- Holds a racing wheel's quick release on the shaft of a steering motor. Two a year.
- Datum: the shaft's end; depth counts back toward the motor.
- The shaft is 32 mm across and stands 55 mm clear of the dash. A key 10 × 8 × 32 lies in it, centred 25 mm from the end and proud by 3 mm.
- The release has a 70 mm flange with three M6 holes on a 50 mm circle.
- A 6 mm cable comes out of the shaft's middle and runs on into the release.
- Torque: 60 N m, reversing many times a minute. The driver must feel no play.
- The driver also pulls and pushes on the wheel, up to about 1 kN.

A key alone would rock in its groove under reversing torque, and the driver would feel it. So the hub grips the shaft as a slit clamp, and the key only sets the angle and backs it up.

Two M8 screws of class 10.9 cross a 2 mm slit; class 8.8 would take only about 25 N m. At 30 N m each pulls with about 19 kN, and I expect them to hold some 130 N m, twice the motor's peak; that is worth a test. Under each head lie only 69 mm², so the pressure is 270 MPa. Common aluminium yields at about that, so the hub is S355.

It is 70 mm across, like the release, and 65 mm long. The 32 mm bore takes 50 mm of shaft and stops at a step to 26 mm, through which the cable passes. The outer face has three M6 threads.

The hub is turned and broached for the key, then drilled. It is slit last, since it would spring open under the earlier cuts.

The part in OpenSCAD (millimetres):

```openscad
// Wheel hub.
//
// A slit clamp: two M8 at 30 N m grip with 130 N m and 8 kN, so nothing rocks at the motor's 60 N m; the key clocks it and backs it up.
//
// z = 0 is the face toward the motor, and z runs toward the driver; the shaft's end lies at z = 50.

$fn = 192;
eps = 0.01;

M6_PITCH = 1;  // coarse
M8_CLEAR = 9;
LEAD_IN = 1;
CHAMFER = 1;
KEY_W = 10;
KEY_IN_HUB = 3.3;
WHEEL_HUB_L = 65;
WHEEL_PCD = 50;
RELEASE_D = 70;

STEERING_SHAFT_D = 32;  // the motor's shaft
HUB_SOCKET = 50;
HUB_BORE = 26;
HUB_SLIT = 2;
HUB_POCKET = 14;
HUB_SCREW_SEAT = 10;  // the clamp's two screws, across the slit
HUB_SCREW_Y = 25;
HUB_SCREW_Z = [12, 34];

HUB_SECTION = [
    [STEERING_SHAFT_D / 2, LEAD_IN],
    [STEERING_SHAFT_D / 2 + LEAD_IN, 0],
    [RELEASE_D / 2 - CHAMFER, 0],
    [RELEASE_D / 2, CHAMFER],
    [RELEASE_D / 2, WHEEL_HUB_L - CHAMFER],
    [RELEASE_D / 2 - CHAMFER, WHEEL_HUB_L],
    [HUB_BORE / 2, WHEEL_HUB_L],
    [HUB_BORE / 2, HUB_SOCKET],
    [STEERING_SHAFT_D / 2, HUB_SOCKET]
];

// Places on a face at height z; the first lies half a pitch from +x.
module bolt_circle(pcd, count, z = 0) {
    for (k = [0 : count - 1])
        rotate([0, 0, 180 / count + 360 * k / count])
            translate([pcd / 2, 0, z])
                children();
}

// Plain hole, down from the origin.
module drilled(d, depth) {
    translate([0, 0, -depth])
        cylinder(d = d, h = depth + eps);
}

// Blind metric thread, drilled two pitches deeper.
module tapped(size, pitch, depth) {
    drilled(size, depth);
    drilled(size - pitch, depth + 2 * pitch);
}

// Pocket for a screw's head, open to the hub's side.
module screw_pocket() {
    linear_extrude(RELEASE_D / 2)
        hull() {
            circle(d = HUB_POCKET);
            translate([0, RELEASE_D - 2 * HUB_SCREW_Y])
                circle(d = HUB_POCKET);
        }
}

module wheel_hub() {
    difference() {
        rotate_extrude()
            polygon(HUB_SECTION);

        // keyway
        translate([0, -KEY_W / 2, -eps])
            cube([STEERING_SHAFT_D / 2 + KEY_IN_HUB, KEY_W, WHEEL_HUB_L + 2 * eps]);

        // slit
        translate([-HUB_SLIT / 2, 0, -eps])
            cube([HUB_SLIT, RELEASE_D, WHEEL_HUB_L + 2 * eps]);

        // clamp screws
        for (z = HUB_SCREW_Z)
            translate([-HUB_SCREW_SEAT, HUB_SCREW_Y, z])
                rotate([0, -90, 0]) {
                    screw_pocket();
                    drilled(M8_CLEAR, HUB_SCREW_SEAT);
                    drilled(8, RELEASE_D);
                }

        // wheel screws
        bolt_circle(WHEEL_PCD, 3, WHEEL_HUB_L)
            tapped(6, M6_PITCH, 14);
    }
}

wheel_hub();
```
